The moving head of our sampler needs a housing over its motor and the root of its arm.

Datum: midway between the lift rods, at the housing's lower rim; x right, y back. Inside is a milled block, x ±25 and y -9 to 7.5, whose top lies at z 43 from x -8 to 25. Behind it a 28 mm square motor, centred on x 7 and z 27.5, ends at y 35.5. The arm, 20 wide and z 2 to 44, leaves forward from y -14, also centred on x 7. A floor plate lies at z 1 to 2.5, with M4 clearance holes at (-21, 18.5) and (-21, 33.5). A 15 mm coloured plug shows in the left wall at y 5.5, z 38.5. A 15 mm wide tube clip snaps into the rear wall, its barbed ends 34.9 apart about z 27; they catch behind up to 2 mm. Dilute acid splashes. 800 a year.

It is a visible, splashed box with openings on three sides, so I mould it in ABS, open below, with 2.2 mm walls and 0.75 degrees of draft on the box. It measures 64 x 65 x 54, which clears block and motor, and the rear top edge is rounded to 8.

A collar, 15.5 long and about 27 wide, reaches forward round the arm and covers its root.

Two bosses run down from the roof to the floor plate and take M4 inserts, so the screws go in from below and none shows. Both stand on the left, where there is room beside the motor. Two ribs reach down to z 43 and rest on the block, which steadies the roof.

The plug's hole and the clip's two slits lie across the pull, so each wall needs a slide. The rear slide also forms a shallow bed for the clip. It thins the wall to between 1.4 and 1.9, so that the barbs can catch behind it.

CAD program (CadQuery, mm):

```python
"""Head cover. Origin between the lift rods, level with the rim."""

import cadquery as cq

RIB = 1.5
PIN_DRAFT = 0.5
M4_BOSS = (9, 5)
SHEET_T = 1.5
TOWER_FRONT = -20
TOWER_BACK = 45
COVER_WALL = 2.2
COVER_DRAFT = 0.6
HEAD_W, HEAD_Z, HEAD_H, HEAD_R, HEAD_DRAFT = 64, 316, 54, 8, 0.75
COLLAR_W, COLLAR_L, COLLAR_H = 27, 15.5, 49
ARM_X, Y_AXIS_Z = 7, 343.5
PLUG_D = 15
PLUG_Y = 5.5
PLUG_Z = 38.5
CLIP_W = 15
CLIP_SPAN = 34
CLIP_Z = 27
CLIP_SLIT = 2.5
CLIP_RECESS = 0.9
FLOOR_Z = 1  # the head's floor plate, above the cover's rim
HEAD_BLOCK_TOP = 15.5
HEAD_FRONT = -9
Y_MOTOR_Y = 7.5
HEAD_SCREWS = [(-21, 18.5), (-21, 33.5)]


def head_body(inset=0):
    """The head's outside with its collar, or with an inset the room in it, which is open to the front."""
    body = (
        cq.Workplane("XY", origin=(0, (TOWER_FRONT + TOWER_BACK) / 2, 0))
        .rect(HEAD_W - 2 * inset, TOWER_BACK - TOWER_FRONT - 2 * inset)
        .extrude(HEAD_H - inset, taper=HEAD_DRAFT)
        .faces(">Z").edges(">Y").fillet(HEAD_R - inset)
        .edges()
        .filter(lambda e: e.Center().z > 1 and (abs(e.Center().x) > 1 or e.Center().y < 0))
        .fillet(0.6 if inset else 1.2)
    )
    front, back = TOWER_FRONT - COLLAR_L - (3 if inset else 0), TOWER_FRONT + 5
    collar = (
        cq.Workplane("XY", origin=(ARM_X, (front + back) / 2, 0))
        .rect(COLLAR_W + 0.6 - 2 * inset, back - front)
        .extrude(COLLAR_H - inset, taper=COVER_DRAFT)
    )
    if inset:
        return body.union(collar)
    collar = collar.edges().filter(lambda e: e.Center().z > 1 and e.Center().y < back - 2).fillet(1)

    def at_root(e):
        c = e.Center()
        return 0 < c.y - TOWER_FRONT < 1 and abs(c.x - ARM_X) < COLLAR_W / 2 + 1 and 1 < c.z < COLLAR_H + 1

    # the blend at the collar's root
    return body.union(collar).edges().filter(at_root).fillet(2)


roof, block_top = HEAD_H - COVER_WALL, Y_AXIS_Z + HEAD_BLOCK_TOP - HEAD_Z
cover = head_body().cut(head_body(COVER_WALL))

plug_hole = (
    cq.Workplane("YZ", origin=(-HEAD_W / 2, PLUG_Y, PLUG_Z))
    .circle(PLUG_D / 2)
    .extrude(COVER_WALL + 1.5)
)

# The barbed ends of the tube clip snap into these.
clip_back = cq.Workplane("XZ", origin=(0, TOWER_BACK, CLIP_Z))
clip_pitch = CLIP_SPAN + 0.9
clip_slits = (
    clip_back.rarray(1, clip_pitch, 1, 2)
    .rect(CLIP_W + 0.6, CLIP_SLIT)
    .extrude(COVER_WALL + 1.6)
)

# A shallow bed for the tube clip, from slit to slit.
clip_recess = clip_back.rect(CLIP_W + 0.6, clip_pitch + CLIP_SLIT).extrude(CLIP_RECESS)

cover = cover.cut(plug_hole).cut(clip_slits).cut(clip_recess)

# bosses for the screws from below, and ribs that rest on the head block
# each boss has a straight seat for the insert, then a drafted core
outside, hole = M4_BOSS
mouth = FLOOR_Z + SHEET_T
length = roof - mouth
seat = hole + 1.5
bosses = (
    cq.Workplane("XY", origin=(0, 0, mouth))
    .pushPoints(HEAD_SCREWS)
    .circle(outside / 2)
    .extrude(length + 0.5, taper=-PIN_DRAFT)
)
seats = (
    cq.Workplane("XY", origin=(0, 0, mouth))
    .pushPoints(HEAD_SCREWS)
    .circle(hole / 2)
    .extrude(seat)
)
cores = (
    cq.Workplane("XY", origin=(0, 0, mouth + seat))
    .pushPoints(HEAD_SCREWS)
    .circle(hole / 2)
    .extrude(length - seat, taper=PIN_DRAFT)
)
cover = cover.union(bosses).cut(seats).cut(cores)

ribs = (
    cq.Workplane(cq.Plane((ARM_X, (HEAD_FRONT + Y_MOTOR_Y) / 2, roof), (1, 0, 0), (0, 0, -1)))
    .pushPoints([(-10, 0), (10, 0)])
    .rect(RIB, Y_MOTOR_Y - HEAD_FRONT - 2)
    .extrude(roof - block_top, taper=PIN_DRAFT)
)

result = cover.union(ribs)
```
